On the main shaft of a circuit breaker's spring drive, two cheeks carry a 22 mm wide roller between them, and this part keeps the cheeks 22.5 mm apart at the shaft. The shaft is a hexagon of 60.325 mm across flats with a corner on the line to the roller; seen from the front with the breaker closed, a parallel cam shaft lies 195 mm away, 60° clockwise from that line. In each closing stroke the nose of its 18.5 mm thick cam runs between the cheeks and passes 38.1 mm from the main shaft's axis. The main shaft turns 40° anticlockwise in that stroke, and still has 10° to 13° to go as the nose passes. The part sees only side thrust from the cheeks, works in a cabinet outdoors for 10,000 operations, and is needed 300 times a year.

The difficulty is the cam's nose. The hexagon's corners reach 34.8 mm from the axis and the nose passes at 38.1 mm, so a closed ring would have to fit its wall and its running clearance into 3.3 mm. I therefore make a horseshoe, open towards the cam.

The mouth is 44 mm wide and the ends stop 26 mm from the axis, below the nose's path. With the shaft still 13° short of closed, the mouth is tilted by as much, and the ends' outer corners clear the path by 7 mm. Since the hexagon measures 60.3 mm across flats, the horseshoe can't slip off sideways. The hexagon also keeps the mouth turned to the cam, with no key or screw. Round the back, the 88 mm outside diameter leaves 8.9 mm of wall at the corners and bears well on the cheeks.

It only spaces, so S235 is enough. I laser-cut the outline, mill the faces to 22.5 mm and zinc-plate it. The seat has 0.5 mm of play across the flats, so it needs no broaching.

The part in build123d (millimetres):

```python
"""Roller spacer. The shaft's hexagon keeps its mouth turned to the cam, whose nose passes through it."""

from build123d import *

SHAFT_HEX = 60.325
ROLLER_W = 22
CHEEK_GAP = ROLLER_W + 0.5
HORSESHOE_D = 88
HORSESHOE_MOUTH = 44
HORSESHOE_TOP = 26
HORSESHOE_PLAY = 0.5
UP = (Align.CENTER, Align.CENTER, Align.MIN)
CUT = Mode.SUBTRACT


def hexagon(across, z=0, turn=0):
    with BuildSketch(Plane.XY.offset(z)) as sketch:
        RegularPolygon(across / 2, 6, major_radius=False, rotation=turn)
    return sketch.sketch


def rounds(d, z0, z1, places=((0, 0),), on=Plane.XY, mode=Mode.ADD):
    """Round bosses between two heights over a plane."""
    with Locations(*[on.location * Pos(x, y, min(z0, z1)) for x, y in places]):
        Cylinder(d / 2, abs(z1 - z0), align=UP, mode=mode)


def flats(across, z0, z1, count=2, turn=90):
    """Milled flats round the z axis."""
    with Locations((0, 0, min(z0, z1))):
        with PolarLocations(across / 2, count, turn):
            Box(across, 3 * across, abs(z1 - z0), align=(Align.MIN, Align.CENTER, Align.MIN), mode=CUT)


with BuildPart() as part:
    rounds(HORSESHOE_D, 0, CHEEK_GAP)
    extrude(hexagon(SHAFT_HEX + HORSESHOE_PLAY), CHEEK_GAP, mode=CUT)
    Box(HORSESHOE_D, HORSESHOE_MOUTH, CHEEK_GAP, align=(Align.MIN, Align.CENTER, Align.MIN), mode=CUT)
    flats(2 * HORSESHOE_TOP, 0, CHEEK_GAP, 1, 0)

result = part.part
```
